A laser sintering printer's build chamber has a vertical slot in its heated wall, through which an arm carries the piston. Two sprung lips meet over the slot and hold back powder and gas. This part is the soft body of one lip.

- The lip is 423 mm long. Measured from the seam, its slide tape ends at 0.5 mm, and the flat carrier behind it stands at 8.5 mm when the lips are shut.
- The chamber's wall and a cover strip leave 8 mm between them.
- A spring presses on the carrier with 33 N. The seam must be shut with even pressure.
- The arm's blade is 4 mm thick and 50 mm high, with edges that taper over 10 mm. It travels 320 mm at up to 15 mm/s, and the lip must close again behind it.
- The wall runs at 150 °C, the powder at about 175 °C.
- We need 3,000 a year.

The lip has to give way to a 4 mm blade, close behind it, and stay springy at 175 °C. I chose soft silicone sponge rated for 200 °C, die-cut as a plain strip of 9 × 8 × 423 mm.

**Squeeze:** the strip is 9 mm wide when free and 8 mm when fitted, so it is always under load. The spring gives 33 N / (423 × 8 mm) = 10 kPa along the seam. A grade that needs 30 kPa for a third of squeeze gives about the same 10 kPa at this ninth, so strip and spring balance near the fitted width.

**At the blade:** each lip yields half the blade's thickness, 2 mm. The sponge goes down to 6 mm there, a third less than its free width, and the carrier hardly moves.

**Section:** 8 mm fills the space between wall and cover strip. The tape takes the rubbing, so the sponge needs no shaped edge, and the same strip serves both sides of the slot.

CAD program (CadQuery, mm):

```python
"""Slot seal."""

import cadquery as cq

LIP_T = 8
LIP_FACING_T = 0.5
LIP_FREE = 9
CASE_TOP = -20
PEEK_WASHER_T = 3
SLEEVE_TOP = CASE_TOP + PEEK_WASHER_T
SLOT_END = -420
SLOT_SEAL_Z = (SLOT_END - 20, SLEEVE_TOP)
LIP_L = SLOT_SEAL_Z[1] - SLOT_SEAL_Z[0]

lip = cq.Workplane("XY", origin=(LIP_FACING_T, 0, 0)).box(
    LIP_FREE, LIP_T, LIP_L, centered=(False, True, True)
)

result = lip
```
